- Carries four ultrasonic sensors in a row on the side of a robot, between two frame posts.
- Datum: the centreline of the sill's top at mid-length; the sill is 40 wide.
- The posts' facing sides are at ±242. Their weld beads spread about 6 mm over the sill.
- Two M8 frame bolts pass down through the sill at ±200 and can clamp the panel too.
- Each sensor is 45 wide, 135 high and 25 deep, centred 80 above the sill, with two M3 screws 118 apart put in from outside. Its back needs an opening of 30 × 92.
- Beside each sensor a flat cable's socket, 30.4 × 6 in section, must pass out from inside and plug in from the left.
- Sensor faces must stay within 45 outboard of the datum, behind the bumper's edge.
- Two a year.

The frame bolts are already there, so the panel needs only a foot under their heads. It is an L of 3 mm 5052, laser-cut and folded, 480 long and 166 high with a 34 mm foot. The web's outer face stands 17 outboard, which puts the sensor faces at 42.

Both lower corners are cut away, 6 long and 9 high. With 2 mm of gap at each end, the foot starts 8 from the post and lies flat, clear of the weld.

The sensors sit 115 apart, and the row is shifted 14 to the right. That leaves room at the left end for the first cable slot. Each slot is 9 × 34, so the socket passes through and turns to its sensor. A further narrow slot stands at the right end.

M3 threads in 3 mm sheet would be weak, so the holes take self-clinching nuts, and a sensor comes off from outside.

The part in FreeCAD (millimetres):

```python
"""Middle panel. Its outer face is y = 0 and looks toward -y; it stands on z = 0, the sill's top, and the brief's datum lies at y = 17."""

import math
import FreeCAD as App
import Part
from FreeCAD import Vector

CLEAR = {2.5: 2.9, 3: 3.4, 4: 4.5, 5: 5.5, 6: 6.6, 8: 9, 10: 11, 12: 13.5}
CLINCH = {3: (4.2, 6.3, 1.5), 4: (5.4, 7.9, 2)}  # self-clinching nuts: hole, body, height
SMALL_CLINCH_HOLE = CLINCH[3][0]


def pair(half):
    return (-half, half)


POST_Y = 335
FRAME_BOLT_X = 200
PANEL_T = 3
MIDDLE_L, MIDDLE_H, MIDDLE_Y, MIDDLE_FOOT = 480, 166, 352, 34
MIDDLE_COPE = (6, 9)  # length and height; the foot lies flat on the sill, clear of the posts' welds
MIDDLE_SONARS = [14 + 115 * (k - 1.5) for k in range(4)]
SONAR_Z = 80
SONAR_SCREW = 59
SONAR_WINDOW = (30, 92)
RIBBON_SLOT = (9, 34)
BIGHT_T = 2
SPARE_SLOT, SPARE_SLOT_X = (RIBBON_SLOT[1], 5), MIDDLE_L / 2 - 7  # at the end of a middle panel
MIDDLE_REACH = 60


def folded(height, foot, t, length):
    """A sheet with its wall on y = 0 and its foot on z = 0, centred along x; inside radius t + 1."""
    x = -length / 2
    r_out, r_in = 2 * t + 1, t + 1
    c = r_out  # both bends share this centre, in y and in z
    mid_out = c - r_out * math.sqrt(0.5)
    mid_in = c - r_in * math.sqrt(0.5)
    section = Part.Wire([
        Part.LineSegment(Vector(x, 0, height), Vector(x, 0, c)).toShape(),
        Part.Arc(Vector(x, 0, c), Vector(x, mid_out, mid_out), Vector(x, c, 0)).toShape(),
        Part.LineSegment(Vector(x, c, 0), Vector(x, foot, 0)).toShape(),
        Part.LineSegment(Vector(x, foot, 0), Vector(x, foot, t)).toShape(),
        Part.LineSegment(Vector(x, foot, t), Vector(x, c, t)).toShape(),
        Part.Arc(Vector(x, c, t), Vector(x, mid_in, mid_in), Vector(x, t, c)).toShape(),
        Part.LineSegment(Vector(x, t, c), Vector(x, t, height)).toShape(),
        Part.LineSegment(Vector(x, t, height), Vector(x, 0, height)).toShape(),
    ])
    return Part.Face(section).extrude(Vector(length, 0, 0))


def rounded_window(x, z, size, r):
    """A block through the wall, centred on x and z, with rounded corners."""
    width, height = size
    block = Part.makeBox(width, PANEL_T, height, Vector(x - width / 2, 0, z - height / 2))
    corners = [e for e in block.Edges if abs(e.CenterOfMass.y - PANEL_T / 2) < 0.01]
    return block.makeFillet(r, corners)


def upright_slot(x, z, length, width):
    """A round-ended slot through the wall, centred on x and z."""
    r = width / 2
    low, high = z - length / 2 + r, z + length / 2 - r
    outline = Part.Wire([
        Part.LineSegment(Vector(x + r, 0, low), Vector(x + r, 0, high)).toShape(),
        Part.Arc(Vector(x + r, 0, high), Vector(x, 0, high + r), Vector(x - r, 0, high)).toShape(),
        Part.LineSegment(Vector(x - r, 0, high), Vector(x - r, 0, low)).toShape(),
        Part.Arc(Vector(x - r, 0, low), Vector(x, 0, low - r), Vector(x + r, 0, low)).toShape(),
    ])
    return Part.Face(outline).extrude(Vector(0, PANEL_T, 0))


def sonar_openings(row, reach):
    """Behind each sonar a window and two holes for clinch nuts, and beside it a slot for its socket and ribbon."""
    openings = []
    for u in row:
        openings.append(rounded_window(u, SONAR_Z, SONAR_WINDOW, 3))
        for dz in pair(SONAR_SCREW):
            openings.append(Part.makeCylinder(SMALL_CLINCH_HOLE / 2, PANEL_T, Vector(u, 0, SONAR_Z + dz), Vector(0, 1, 0)))
        openings.append(rounded_window(u + BIGHT_T - reach, SONAR_Z, RIBBON_SLOT, 1.5))
    return openings


part = folded(MIDDLE_H, MIDDLE_FOOT, PANEL_T, MIDDLE_L)

cuts = []
for x in (-MIDDLE_L / 2, MIDDLE_L / 2 - MIDDLE_COPE[0]):
    cuts.append(Part.makeBox(MIDDLE_COPE[0], MIDDLE_FOOT, MIDDLE_COPE[1], Vector(x, 0, 0)))
for x in pair(FRAME_BOLT_X):
    cuts.append(Part.makeCylinder(CLEAR[8] / 2, PANEL_T, Vector(x, MIDDLE_Y - POST_Y, 0)))
cuts += sonar_openings(MIDDLE_SONARS, MIDDLE_REACH)
cuts.append(upright_slot(SPARE_SLOT_X, SONAR_Z, *SPARE_SLOT))

result = part.cut(cuts).removeSplitter()
Part.show(result)
```
